- Closes the underside of a cargo drone's body. It carries air load only; the skeleton above takes the rest.
- Datum: x aft from the nose, y right, z up from the ground. Lengths on the chin run from its start at x = 14.
- The skeleton's underside falls at 8 degrees from (x 14, z 250), then runs flat at z = 224 to the tail at x = 1,126. The sides' inner faces are at y = ±225.5. The deck's solid nose fills the chin back to x = 30, so the belly starts there, 16.5 along the slope.
- Hatches lie in it: chin, 18.5 to 178 along the slope, ±100; avionics, x 211 to 346, ±217; cargo, x 357 to 595, ±157, which slides 20 aft to open.
- Landing legs 45 wide leave at x = 908, from |y| = 100 to 190.
- An air scoop, 30 wide inside, feeds up through it at x = 990 to 1,040.
- M3 screw heads at (363, 190) and (393, 190), and on the chin at (170, 115) and (170, 135). A probe mast of 8 mm stands on the chin at (170, 178).
- Wet grass and stones. 200 a year.

The surface is flat except for one 8-degree change of slope, so it needs no mould. I laser-cut it from 3 mm self-skinned foam and bend it once, at an outer radius of 30 mm. It is 451 mm wide, to fit between the sides.

The openings are the hatches plus 0.5 mm all round. The cargo opening runs 20 mm further aft, or the hatch could not slide off its screws. The chin opening breaks out through the front edge, since only a thin strip would be left there. Beside the avionics hatch 8 mm of foam remains, and between the two large openings 10 mm. These strips are weak until they are glued to the skeleton, so the blank is handled flat and supported.

The leg slots have 1 mm of room fore and aft, and run to y = 200 to clear the leg's bend. Holes of 8 mm give the screw heads room, so the modules above can be changed without cutting the skin. The scoop's opening is 35 x 30 mm.

The model, in CadQuery:

```python
"""Belly."""

import math
import cadquery as cq

SKIN_PLY = 1.5
FOAM_SKIN = 3
PLAY = 0.1  # on each side of a tab, sleeve or insert, for the glue
HALF_WIDTH = 227
INSIDE = HALF_WIDTH - SKIN_PLY
NOSE_Z = 263
NOSE_R = 16
BELLY_Z, CHIN_ANGLE, CHIN_R = 221, 8, 30
CHIN = cq.Location((NOSE_R, 0, NOSE_Z), (0, 1, 0), CHIN_ANGLE) * cq.Location((0, 0, -NOSE_R))  # x runs down the flat under the nose
CHIN_RUN = (CHIN.toTuple()[0][2] - BELLY_Z - CHIN_R * (1 - math.cos(math.radians(CHIN_ANGLE)))) / math.sin(math.radians(CHIN_ANGLE))
CHIN_START = 16.5
WINDOW_R = 7
SCOOP_X = 990
SCOOP_L = 50
SCOOP_W = 36
SCOOP_WALL = 3
SCOOP_LAP = 5
# hatches: x0, x1, half, ear
CARGO = (363, 589, 121, 36)
AVIONICS = (217, 340, 198, 19)
BATTERY = (24.5, 172, 78, 22)  # along the chin
HATCH_LAP = 6
HATCH_GAP = 0.5
KEYHOLE_SLIDE = 20
PACK_X = [48.5, 123.5]
SATELLITE_XY = (378, 190)
SATELLITE_PITCH = 30
AIRSPEED_XY = (170, 125)
AIRSPEED_PITCH = 20
HEAD_ROOM = 8
PITOT_XY = (170, 178)
PITOT_MAST = 8
THRUST_ANGLE = 3
THRUST = cq.Location((1121, 0, 328), (0, 1, 0), -THRUST_ANGLE)  # x runs aft along the shaft from the firewall
TRANSOM_Z = (-103.8, -81.5)
MAIN_X = 908
LEG_ROOT_W = 45
LEG_PAD_Y = 100
LEG_KNEE_Y = 190
SIDES = (-1, 1)


def rect(x0, x1, y0, y1, r=0):
    sketch = cq.Sketch().push([((x0 + x1) / 2, (y0 + y1) / 2)]).rect(abs(x1 - x0), abs(y1 - y0)).reset()
    if r:
        sketch = sketch.vertices().fillet(r).reset()
    return sketch


def station(place, x, z):
    """The x and z in the aircraft of a point given in the chin's or the thrust line's frame."""
    point = (place * cq.Location((x, 0, z))).toTuple()[0]
    return point[0], point[2]


def bend(lift):
    """The knee, middle and end of the bend from the chin to the flat belly."""
    x, z = station(CHIN, CHIN_RUN, CHIN_R)
    r = CHIN_R - lift
    half = math.radians(CHIN_ANGLE / 2)
    return station(CHIN, CHIN_RUN, lift), (x - r * math.sin(half), z - r * math.cos(half)), (x, BELLY_Z + lift)


def hatch_sketch(hatch, gap=0, slide=0):
    x0, x1, half, ear = hatch
    return rect(x0 - HATCH_LAP - gap, x1 + HATCH_LAP + gap + slide, -half - ear - gap, half + ear + gap, WINDOW_R + gap)


SATELLITE_SCREWS = [(SATELLITE_XY[0] + side * SATELLITE_PITCH / 2, SATELLITE_XY[1]) for side in SIDES]
AIRSPEED_SCREWS = [(AIRSPEED_XY[0], AIRSPEED_XY[1] + side * AIRSPEED_PITCH / 2) for side in SIDES]

BELLY_END = station(THRUST, 0, TRANSOM_Z[0])[0]

knee, middle, flat = bend(0)
top_knee, top_middle, top_flat = bend(FOAM_SKIN)
belly = (
    cq.Workplane("XZ")
    .moveTo(*station(CHIN, CHIN_START, 0))
    .lineTo(*knee)
    .threePointArc(middle, flat)
    .lineTo(BELLY_END, BELLY_Z)
    .lineTo(BELLY_END, BELLY_Z + FOAM_SKIN)
    .lineTo(*top_flat)
    .threePointArc(top_middle, top_knee)
    .lineTo(*station(CHIN, CHIN_START, FOAM_SKIN))
    .close()
    .extrude(INSIDE, both=True)
)

# chin cutouts
chin_plane = cq.Plane(CHIN)
_, _, battery_half, battery_ear = BATTERY
reach = battery_half + battery_ear + HATCH_GAP
for opening in (hatch_sketch(BATTERY, HATCH_GAP), rect(0, PACK_X[0], -reach, reach)):
    belly = belly.cut(cq.Workplane(chin_plane).placeSketch(opening).extrude(10, both=True))
belly = belly.cut(cq.Workplane(chin_plane).pushPoints(AIRSPEED_SCREWS).circle(HEAD_ROOM / 2).extrude(10, both=True))
belly = belly.cut(cq.Workplane(chin_plane).pushPoints([PITOT_XY]).circle(PITOT_MAST / 2 + PLAY).extrude(10, both=True))

# belly cutouts
belly_plane = cq.Plane(origin=(0, 0, BELLY_Z), xDir=(1, 0, 0), normal=(0, 0, 1))
openings = [
    hatch_sketch(CARGO, HATCH_GAP, KEYHOLE_SLIDE),
    hatch_sketch(AVIONICS, HATCH_GAP),
    rect(SCOOP_X + 2 * SCOOP_LAP, SCOOP_X + SCOOP_L - SCOOP_LAP, SCOOP_WALL - SCOOP_W / 2, SCOOP_W / 2 - SCOOP_WALL, 3),
]
for side in SIDES:
    openings.append(rect(MAIN_X - LEG_ROOT_W / 2 - 1, MAIN_X + LEG_ROOT_W / 2 + 1, side * (LEG_PAD_Y - 2), side * (LEG_KNEE_Y + 10), 3))
for opening in openings:
    belly = belly.cut(cq.Workplane(belly_plane).placeSketch(opening).extrude(10, both=True))
belly = belly.cut(cq.Workplane(belly_plane).pushPoints(SATELLITE_SCREWS).circle(HEAD_ROOM / 2).extrude(10, both=True))

result = belly
```
